A mobile machine's hydraulic tank is welded from two sheet pieces. One, already settled, forms top, back and floor. Yours forms the front and both ends.

Datum: the middle of the tank in plan, and the underside of its floor; x right, y forward. The other piece leaves 328 mm between floor and top, from z = 2 to 330. The inside of its back is at y = -58, and its inside bends have a 2 mm radius. The top reaches x = ±84 and y = 64, the floor at least as far, and both need a ledge for an outside weld.

The suction nipple has a 15.8 mm spigot and enters the right end at y = 2, z = 94, level with the pump. A drain boss, 26 mm across with a 19.8 mm spigot and an M16 thread, goes low in the left end. The tank is vented, holds about 6 litres and shakes with a single-cylinder engine. Yearly need: 300.

With a vented tank there is hardly any pressure, so the sheet only has to weld soundly and stand vibration. I take 2 mm S235, laser-cut with both ports and folded twice into a U. That leaves no seam at the two front corners.

The U is 160 mm wide outside and its front stands at y = 60, which leaves a ledge of at least 4 mm on floor and top for the outside weld. Its ends butt against the back at y = -58. Their rear corners are rounded to 2.2 mm, because square ones would foul the other piece's 2 mm bends.

The suction hole is 16 mm and the drain hole 20 mm, each a close fit on its spigot. The drain's centre is 18 mm up: the boss then clears the floor by 3 mm for its weld, and only about 0.15 litre stays behind.

CAD program (build123d, mm):

```python
"""Tank trough. Front and ends of the oil tank."""

from math import atan2, cos, degrees, radians, sin
from build123d import *

def polar(radius, angle, centre=(0, 0)):
    return centre[0] + radius * cos(radians(angle)), centre[1] + radius * sin(radians(angle))


def heading(a, b):
    return degrees(atan2(b[1] - a[1], b[0] - a[0]))


RAIL_Z = 210
RAIL_SECTION = (60, 80, 5)
RAIL_TOP = RAIL_Z + RAIL_SECTION[1] / 2
DECK_THICK = 6
DECK_TOP = RAIL_TOP + DECK_THICK
PUMP = (1460, 350)
TANK_AT, TANK_SIZE, TANK_SHEET = (-115, 1458), (160, 120, 330), 2
TANK_DRAIN = (-20, 18)


def outline(points, plane=Plane.XY):
    """A polygon; a third number rounds that corner."""
    with BuildSketch() as sketch:
        Polygon(*[p[:2] for p in points], align=None)
        for p in points:
            if len(p) > 2:
                fillet(sketch.vertices().sort_by_distance((p[0], p[1], 0))[0], p[2])
    return sketch.sketch.moved(plane.location)


def corner_turn(a, b, c):
    return (heading(b[:2], c[:2]) - heading(a[:2], b[:2]) + 180) % 360 - 180


def beside(line, gap):
    """The line that runs at a gap to the left of an open line with rounded corners."""
    moved = [polar(gap, heading(line[0], line[1]) + 90, line[0])]
    for a, b, c in zip(line, line[1:], line[2:]):
        turn = corner_turn(a, b, c)
        corner = polar(gap / cos(radians(turn / 2)), heading(a, b) + 90 + turn / 2, b)
        moved.append((*corner, *(r - gap if turn > 0 else r + gap for r in b[2:])))
    return [*moved, polar(gap, heading(line[-2], line[-1]) + 90, line[-1])]


def folded(line, thick, radius, plane=Plane.XY):
    """The section of a bent sheet that lies to the left of a line; radius is the inside one."""
    bends = [(*b, radius + thick * (corner_turn(a, b, c) > 0)) for a, b, c in zip(line, line[1:], line[2:])]
    face = [line[0], *bends, line[-1]]
    return outline(face + beside(face, thick)[::-1], plane)


def discs(diameter, centres=((0, 0),), plane=Plane.XY, bore=0):
    with BuildSketch() as sketch:
        with Locations(*centres):
            Circle(diameter / 2)
            if bore:
                Circle(bore / 2, mode=Mode.SUBTRACT)
    return sketch.sketch.moved(plane.location)


def holes(diameter, centres=((0, 0),), plane=Plane.XY, span=(-2000, 2000)):
    """Holes along the plane's normal, right through unless a span is given."""
    extrude(discs(diameter, centres, plane.offset(span[0])), span[1] - span[0], mode=Mode.SUBTRACT)


SUCTION_PORT = (PUMP[0] - TANK_AT[1], PUMP[1] - DECK_TOP)

half, deep = TANK_SIZE[0] / 2, TANK_SIZE[1] / 2
line = [(half, TANK_SHEET - deep), (half, deep), (-half, deep), (-half, TANK_SHEET - deep)]
with BuildPart() as trough:
    extrude(folded(line, TANK_SHEET, 2, Plane.XY.offset(TANK_SHEET)), TANK_SIZE[2] - TANK_SHEET)
    fillet(trough.edges().filter_by(Axis.X).group_by(Axis.Y)[0], 2.2)
    holes(16, [SUCTION_PORT], Plane.YZ, (0, 200))
    holes(20, [TANK_DRAIN], Plane.YZ, (-200, 0))

result = trough.part
```
